When a robot's boom tilts too far, it strikes a 40 mm steel bar that stands out level from the column; this part props that bar from the shoulder's boss. Take the shoulder's axis as datum, with z running from the boom toward the column. The bar is parallel to that axis, 188 mm below it, and is welded into the column's wall at z = 127. The boss's rim is 172 mm across, from z = 45 to 68. A rubber sleeve covers the bar up to z = 48. The blow comes at z = 12, mostly sideways, from either side, with up to 17 kN. Bar and boss are both weldable steel, and forty arms are built a year.

Left alone, the bar is a cantilever of 127 − 12 = 115, and 17 kN bends it to 17,000 × 115 / 6,283 mm³ = 311 MPa. A prop close behind the sleeve shortens that to 38, and the stress to 103 MPa.

The prop is a flat plate in the plane of the blow, so it works on edge. It is laser-cut from S235, 12 thick. One end is a ring round the bar, 68 across. The other spreads to a saddle on the boss's rim, where the moment is greatest. If the column's wall is counted only as a hinge, the plate takes 17 × 115 / 71 = 27.5 kN. Just below the boss, 98 from the bar, it is 96 wide: 2.7 kN m / 18,400 mm³ = 146 MPa.

Both seats are cut 0.4 larger than their partners, to slip on before welding.

The part in FreeCAD (millimetres):

```python
"""Stop tie, drawn about the shoulder's axis with y up. Its face toward the boom is z = 0 here, and stands at z = 50 on the arm."""

import FreeCAD as App
import Part
from FreeCAD import Vector
from math import acos, atan2, cos, hypot, sin

STOP_BAR_D = 40
STOP_BAR_AT = Vector(0, -188, 0)
STOP_BAR_RIM_R = 34
BOSS_RIM_D = 172
STOP_TIE_T = 12
CORNER_AT = Vector(48, -60, 0)
CORNER_R = 4

# The sides are tangent to the round end and to the corner circles, which lie within the boss hole.
along = CORNER_AT - STOP_BAR_AT
side = atan2(along.y, along.x) - acos((STOP_BAR_RIM_R - CORNER_R) / hypot(along.x, along.y))
normal = Vector(cos(side), sin(side), 0)
low_right = STOP_BAR_AT + normal * STOP_BAR_RIM_R
top_right = CORNER_AT + normal * CORNER_R
low_left = Vector(-low_right.x, low_right.y, 0)
top_left = Vector(-top_right.x, top_right.y, 0)

outline = Part.Wire([
    Part.Arc(low_left, STOP_BAR_AT - Vector(0, STOP_BAR_RIM_R, 0), low_right).toShape(),
    Part.LineSegment(low_right, top_right).toShape(),
    Part.LineSegment(top_right, top_left).toShape(),
    Part.LineSegment(top_left, low_left).toShape(),
])
tie = Part.Face(outline).extrude(Vector(0, 0, STOP_TIE_T))

boss_hole = Part.makeCylinder((BOSS_RIM_D + 0.4) / 2, STOP_TIE_T + 2, Vector(0, 0, -1))
bar_hole = Part.makeCylinder((STOP_BAR_D + 0.4) / 2, STOP_TIE_T + 2, STOP_BAR_AT - Vector(0, 0, 1))
tie = tie.cut(boss_hole).cut(bar_hole)

result = tie
Part.show(result)
```
